At the end of each arm of a washing drone, one part must join tube, motor and motor controller; positions are from the rotor's axis and the tube's axis. The 40 × 37 mm carbon tube ends 86 mm inboard, with a 3.6 mm hole in its side at 160 mm; the motor's 70 mm foot sits 24 mm up, with a 32 mm pilot and M4 threads at ±16 mm along and ±26.5 mm across, and at the same height the controller's 124 × 56 mm housing starts 62 mm inboard, with M3 screws at 88 and 160 mm, ±31.5 mm across. Wires rise from the tube through a rubber plug for a 21 × 32 mm opening centred 75.5 mm inboard, the controller's socket reaches down through the same rubber to the motor's 11 × 29 mm plug, whose wires run on to the motor, and a cover screws on with M3 at both sides, 7 mm outboard and 8 mm up; the rotor gives 177 N of lift and 10 N m, in spray, and 800 are needed a year.

Motor and controller want one flat deck, and the tube wants a long round grip. Both run the same way, so one 6061 extrusion gives them: a 45 mm ring with 10 mm thick wings on top. Its 39.2 mm core is bored to 40.05 mm.

The tube is held over 100 mm along its top and 85 mm underneath, where the mount's end is cut at a slant, since lift already bends the mount with 177 × 0.086 = 15 N m at the tube's end. A slit underneath and three M4 screws, 31 mm apart, close the ring evenly on the carbon. An M5 dog-point screw in the tube's side hole stops it turning.

Ahead of the tube the underside is milled away up to 2 mm below the axis. The core is then an open trough, where the motor's wires lie and its plug can be reached. Ribs 8 mm wide stay under the controller's screws; the flanks between them are milled off and slots cut in the ring to save weight. The motor's screws pass the wing from below, so the motor comes off without opening the controller.

CAD program (CadQuery, mm):

```python
"""Motor mount."""

import math
import cadquery as cq

TUBE_D = 40
TUBE_BORE = 37
KEY_D = 5
KEY_L = 6
KEY_DOG = (3.5, 1.5)
KEY_R = TUBE_D / 2 + KEY_L - KEY_DOG[1]
FIT = 0.05  # play of a tube in its clamp before the clamp is drawn shut
SLIT = 1.5
LEAD_IN = 0.4
CLEAR = {3: 3.4, 4: 4.5, 5: 5.5, 6: 6.6}
SLEEVE_CORE = 39.2
LUG_FILLET = 4.2
SLIT_DEEP = 18
MOUNT_X0, MOUNT_X1, MOUNT_TUBE_END, MOUNT_D = -186, 32, -86, 45
MOUNT_TOP, WING_Z, WING_HALF, MOUNT_KEEL = 24, 14, 36, 14
MOUNT_PINCH_XS, MOUNT_PINCH_Z, MOUNT_EAR = (-156, -125, -94), -26.5, 4.5
MOUNT_RISE = (-76, -44, -2)  # the underside rises between these two x to this z
MOUNT_RIB_Y, MOUNT_RIB_W, MOUNT_RIB_FOOT = 27, 8, (18, -13)
MOUNT_WINDOW, MOUNT_WINDOW_Z = (20, 10), -9
MOTOR_PAD_HALF = 31
MOTOR_SCREWS = [(x, y) for x in (-16, 16) for y in (-26.5, 26.5)]
PILOT_D = 32
WIRE_WAY = (-75.5, 21, 32)  # middle, length, width; the arm's plugs pass through it
COVER_SCREW = (7, 8)
ESC_X0 = -186
ESC_HALF = 28
ESC_LUG_R = 4.2
ESC_SCREWS = [(x, y) for x in (-160, -88) for y in (-31.5, 31.5)]


def rounded(workplane, corners):
    """An outline through (x, y) or (x, y, corner radius)."""
    points = [cq.Vector(*c[:2]) for c in corners]
    outline = workplane
    for i, c in enumerate(corners):
        p = points[i]
        back = (points[i - 1] - p).normalized()
        ahead = (points[(i + 1) % len(points)] - p).normalized()
        radius = c[2] if len(c) > 2 else 0
        half = back.getAngle(ahead) / 2
        start = p + back * (radius / math.tan(half)) if radius else p
        outline = outline.lineTo(start.x, start.y) if i else outline.moveTo(start.x, start.y)
        if radius:
            middle = p + (back + ahead).normalized() * (radius / math.sin(half) - radius)
            end = p + ahead * (radius / math.tan(half))
            outline = outline.threePointArc((middle.x, middle.y), (end.x, end.y))
    return outline.close()


def mouth(point, way, d):
    """The lead-in of a bore that starts at point and runs along way."""
    return cq.Workplane(obj=cq.Solid.makeCone(d / 2 + LEAD_IN, d / 2, LEAD_IN, cq.Vector(*point), cq.Vector(*way)))


def mount_extrusion():
    """A ring with a keel below and wings above."""
    length = MOUNT_X1 - MOUNT_X0
    end = cq.Workplane("YZ", origin=(MOUNT_X0, 0, 0))
    reach = MOUNT_PINCH_Z - MOUNT_EAR - 0.5
    joint_z = -math.sqrt(MOUNT_D**2 - MOUNT_KEEL**2) / 2
    side = [MOUNT_RIB_FOOT, (MOUNT_RIB_Y, -3), (MOUNT_RIB_Y, WING_Z), (WING_HALF + 0.5, WING_Z), (WING_HALF + 0.5, MOUNT_TOP + 0.5)]
    return (
        end.circle(MOUNT_D / 2).extrude(length)
        .union(end.center(0, reach / 2).rect(MOUNT_KEEL, abs(reach)).extrude(length, combine=False))
        .edges("|X").filter(lambda e: abs(e.Center().z - joint_z) < 0.1).fillet(1)
        .union(cq.Workplane("YZ", origin=(MOUNT_X0, 0, 0)).polyline(side + [(-y, z) for y, z in side[::-1]]).close().extrude(length))
        .cut(cq.Workplane("YZ", origin=(MOUNT_X0, 0, 0)).circle(SLEEVE_CORE / 2).extrude(length))
    )


def esc_outline(front):
    """The controller's footprint with its four screw lugs."""
    outline = (
        cq.Workplane("XY").center((ESC_X0 + front) / 2, 0)
        .rect(front - ESC_X0, 2 * ESC_HALF).extrude(40, both=True)
        .edges("|Z").fillet(4)
    )
    for x, y in ESC_SCREWS:
        s = math.copysign(1, y)
        lug = [(x - 9, s * (ESC_HALF - 1)), (x - 9, s * ESC_HALF), (x - ESC_LUG_R, s * ESC_HALF, 3.3), (x - ESC_LUG_R, y + s * ESC_LUG_R, ESC_LUG_R - 0.1),
               (x + ESC_LUG_R, y + s * ESC_LUG_R, ESC_LUG_R - 0.1), (x + ESC_LUG_R, s * ESC_HALF, 3.3), (x + 9, s * ESC_HALF), (x + 9, s * (ESC_HALF - 1))]
        outline = outline.union(rounded(cq.Workplane("XY"), lug).extrude(40, both=True))
    return outline


MOUNT_BELLY, MOUNT_EAR_Z = -MOUNT_D / 2 - 0.5, MOUNT_PINCH_Z - MOUNT_EAR
MOUNT_SIDE = [(MOUNT_X0, MOUNT_TOP), (MOUNT_X0, WING_Z), (MOUNT_X0 + 16, MOUNT_BELLY),
              *[c for x in MOUNT_PINCH_XS for c in ((x - 8, MOUNT_BELLY, LUG_FILLET), (x - 3.5, MOUNT_EAR_Z, 4), (x + 3.5, MOUNT_EAR_Z, 4), (x + 8, MOUNT_BELLY, LUG_FILLET))],
              (MOUNT_RISE[0], MOUNT_BELLY), (MOUNT_RISE[1], MOUNT_RISE[2], 12), (MOUNT_X1, MOUNT_RISE[2]), (MOUNT_X1, MOUNT_TOP)]


def mount_plan():
    pad = [(-50, ESC_HALF - 1), (-50, ESC_HALF), (-34, ESC_HALF, 8), (-26, MOTOR_PAD_HALF, 8), (MOUNT_X1 - 9, MOTOR_PAD_HALF, 6), (MOUNT_X1, MOUNT_D / 2 + 0.5)]
    pad += [(p[0], -p[1], *p[2:]) for p in pad[::-1]]
    return esc_outline(-30).union(rounded(cq.Workplane("XY"), pad).extrude(40, both=True))


MOUNT_RIB_XS = sorted({x for x, _ in ESC_SCREWS})
MOUNT_WINDOW_XS, MOUNT_WINDOW_Y = [(a + b) / 2 for a, b in zip(MOUNT_PINCH_XS, MOUNT_PINCH_XS[1:])], 13


def mount_flanks():
    """What is milled from each side, behind, between and before the ribs, in x and z."""
    edges = [MOUNT_X0 - 6, *[x + s * MOUNT_RIB_W / 2 for x in MOUNT_RIB_XS for s in (-1, 1)], MOUNT_X1 + 6]
    foot = MOUNT_RIB_FOOT[1]
    return [[(x, z, LUG_FILLET) for x, z in ((a, foot), (b, foot), (b, WING_Z), (a, WING_Z))] for a, b in zip(edges[0::2], edges[1::2])]


mount = (
    mount_extrusion()
    .intersect(rounded(cq.Workplane("XZ"), MOUNT_SIDE).extrude(WING_HALF + 1, both=True))
    .intersect(mount_plan())
)

for side in (1, -1):
    for flank in mount_flanks():
        mount = mount.cut(
            rounded(cq.Workplane("XZ", origin=(0, side * MOUNT_D / 2, 0)), flank)
            .extrude(-side * (MOUNT_RIB_Y - MOUNT_D / 2))
        )
    mount = mount.cut(
        cq.Workplane("XZ", origin=(0, side * MOUNT_WINDOW_Y, 0))
        .pushPoints([(x, MOUNT_WINDOW_Z) for x in MOUNT_WINDOW_XS])
        .slot2D(*MOUNT_WINDOW)
        .extrude(-side * (MOUNT_RIB_Y - MOUNT_WINDOW_Y))
    )

# the tube's seat, its key and the slit
mount = (
    mount
    .cut(cq.Workplane("YZ", origin=(MOUNT_X0, 0, 0)).circle((TUBE_D + FIT) / 2).extrude(MOUNT_TUBE_END - MOUNT_X0))
    .cut(mouth((MOUNT_X0, 0, 0), (1, 0, 0), TUBE_D + FIT))
    .cut(
        cq.Workplane("XZ", origin=(MOUNT_RIB_XS[0], -MOUNT_RIB_Y, 0))
        .circle(KEY_D / 2).extrude(-(MOUNT_RIB_Y - TUBE_BORE / 2))
    )
    .cut(cq.Workplane("XY").box(-2 * MOUNT_X0, SLIT, 20).translate((0, 0, -SLIT_DEEP - 10)))
)

# M4 across the slit: clear in the ear at -y, tapped in the other
pinch = cq.Workplane("XZ", origin=(0, -MOUNT_KEEL / 2, 0)).pushPoints([(x, MOUNT_PINCH_Z) for x in MOUNT_PINCH_XS])
mount = (
    mount
    .cut(pinch.circle(CLEAR[4] / 2).extrude(-MOUNT_KEEL / 2, combine=False))
    .cut(pinch.circle(4 / 2).extrude(-MOUNT_KEEL, combine=False))
)

# the motor's pilot, the way for the wires and the screws from above
mount = (
    mount
    .cut(cq.Workplane("XY").circle(PILOT_D / 2).extrude(MOUNT_TOP))
    .cut(
        cq.Workplane("XY", origin=(WIRE_WAY[0], 0, 0))
        .rect(*WIRE_WAY[1:]).extrude(MOUNT_TOP)
        .edges("|Z").fillet(5)
    )
    .cut(mouth((0, 0, MOUNT_TOP), (0, 0, -1), PILOT_D))
    .cut(cq.Workplane("XY", origin=(0, 0, MOUNT_TOP)).pushPoints(MOTOR_SCREWS).circle(CLEAR[4] / 2).extrude(WING_Z - MOUNT_TOP))
    .cut(cq.Workplane("XY", origin=(0, 0, MOUNT_TOP)).pushPoints(ESC_SCREWS).circle(3 / 2).extrude(WING_Z - MOUNT_TOP))
)

for s in (1, -1):
    mount = mount.cut(
        cq.Workplane("XZ", origin=(COVER_SCREW[0], s * MOUNT_D / 2, COVER_SCREW[1]))
        .circle(3 / 2).extrude(s * 8)
    )

result = mount
```
